- Ledge under a removable hatch in a drone's back. It carries the hatch's seal and forms the floor of a rain gutter.
- Datum: middle of the hatch's front edge; distances run aft in the hatch's plane.
- Hatch outline, half width at distance aft (corner radius): 186 at 0 (25), 178 at 132 (200), 128 at 277 (300), 62 at 392 mm (50).
- Foam seal: from 1.5 mm outside that outline to 5 inside.
- Gutter wall: a 0.5 mm strip, its outer face 7 mm outside the outline.
- A 3 mm drain hose starts at the gutter's lowest point, 396 aft and 30 to port.
- A hook on the hatch reaches 5 mm under the inner edge at the aft end, from a shank 8.5 mm inside the outline. It pulls up with 45 N.
- Supports: a cross frame whose face is 34.8 mm ahead of the datum, and frames below at 185 and 264 mm aft.
- Payloads pass through the opening. 150 a year, in light rain.

The sill has to follow the hatch all round and leave the opening as large as it can. It is a flat ring of 3 mm plywood, cut by laser, and needs varnish against the rain.

The ring runs from 7 mm outside the hatch's outline to 8 mm inside. The outer 7 reach the gutter wall's outer face. The inner 8 carry the seal with 3 mm to spare and stop 0.5 short of the hook's shank, so the hook reaches its full 5 mm under the ring.

At the front a tongue 223 mm wide reaches 34.7 mm ahead of the datum, where its edge is glued to the cross frame. Without it the front of the ring would hang out ahead of the frames.

At the aft end a tab behind the hook, 20 mm wide, reaches 12 mm beyond the gutter wall, and a block glued between the tab and the skin above props the ring. Without them the hook would pull 121 mm behind the last support, and 45 N there make 5.4 N m, or about 110 MPa in the ring's two limbs; plywood breaks at about half of that. The seal's push relieves only part of it, and the 0.5 mm gutter wall is too thin to serve as a prop. The block's middle is 20 mm behind the hook and 141 behind the frame, which leaves 45 x 121 x 20 / 141 = 770 N mm, or about 16 MPa.

The block is a piece of its own, and is asked of the upper shell's designer, since its top follows the skin: wood, 20 mm wide and 12 deep, 35 high at the gutter wall and 33 at the tab's end. It is glued on the tab, against the gutter wall, before the shell goes on, and pushes up on the skin with 39 N.

The drain hole is 3.2 mm, for the 3 mm hose. It lies in the gutter, between seal and wall.

The model, in OpenSCAD:

```openscad
// Rear sill, with x to port and y aft. The origin is in the middle of the plywood, 5.7 mm under the datum on the hatch's edge.

$fn = 96;

FIT = 0.1;  // play of slots and bonded bores
PLY = 3;  // ribs, frames and floors
HATCH_Y = -112;
HATCH_TILT = -2;
HATCH_DRAIN = [30, 396];
HATCH_CORNERS = [[186, 0, 25], [178, 132, 200], [128, 277, 300], [62, 392, 50]];  // x, y, radius
SILL_OUT = 7;
SILL_IN = 8;
SEAL = 6;
SEAL_SQUEEZE = 1.8;
HOSE_D = 3;
BEAM_X = 111.5;
BAY_FRAME_Y = -148.5;
PROP_TAB = [20, 12];  // width, and reach beyond the gutter wall; a block on it props the sill against the skin

eps = 0.01;

// Points of the arc at corner b, between its neighbours a and c, counterclockwise.
function corner_arc(a, b, c, grow) =
    let (
        way_in = atan2(b.y - a.y, b.x - a.x),
        way_out = atan2(c.y - b.y, c.x - b.x),
        turn = (way_out - way_in + 360) % 360,
        middle = way_in + turn / 2 + 90,
        centre = [b.x, b.y] + b[2] / cos(turn / 2) * [cos(middle), sin(middle)],
        steps = $fn / 4
    )
    [for (i = [0:steps])
        let (t = way_in - 90 + turn * i / steps)
        centre + (b[2] + grow) * [cos(t), sin(t)]];

// A symmetric outline from its port corners [x, y, radius].
module rounded_outline(corners, grow = 0) {
    n = len(corners);
    all = concat(corners, [for (i = [n - 1:-1:0]) [-corners[i].x, corners[i].y, corners[i][2]]]);
    m = len(all);
    polygon([for (i = [0:m - 1])
        each corner_arc(all[(i + m - 1) % m], all[i], all[(i + 1) % m], grow)]);
}

module hatch_ring(corners, outside, inside, tongue) {
    difference() {
        union() {
            rounded_outline(corners, outside);
            translate([-BEAM_X, min(tongue)])
                square([2 * BEAM_X, abs(tongue[1] - tongue[0])]);
        }
        rounded_outline(corners, -inside);
    }
}

sill_y = HATCH_Y - sin(HATCH_TILT) * (SEAL_SQUEEZE - SEAL - PLY / 2);
reach = (BAY_FRAME_Y + PLY / 2 + FIT / 2 + PLY / 2 * abs(sin(HATCH_TILT)) - sill_y) / cos(HATCH_TILT);

module ledge() {
    difference() {
        union() {
            hatch_ring(HATCH_CORNERS, SILL_OUT, SILL_IN, [HATCH_CORNERS[0].y, reach]);
            translate([0, HATCH_CORNERS[3].y + SILL_OUT])  // behind the hook
                square([PROP_TAB[0], 2 * PROP_TAB[1]], center = true);
        }
        translate(HATCH_DRAIN)
            circle(d = HOSE_D + 2 * FIT);
    }
}

linear_extrude(PLY, center = true)
    ledge();
```
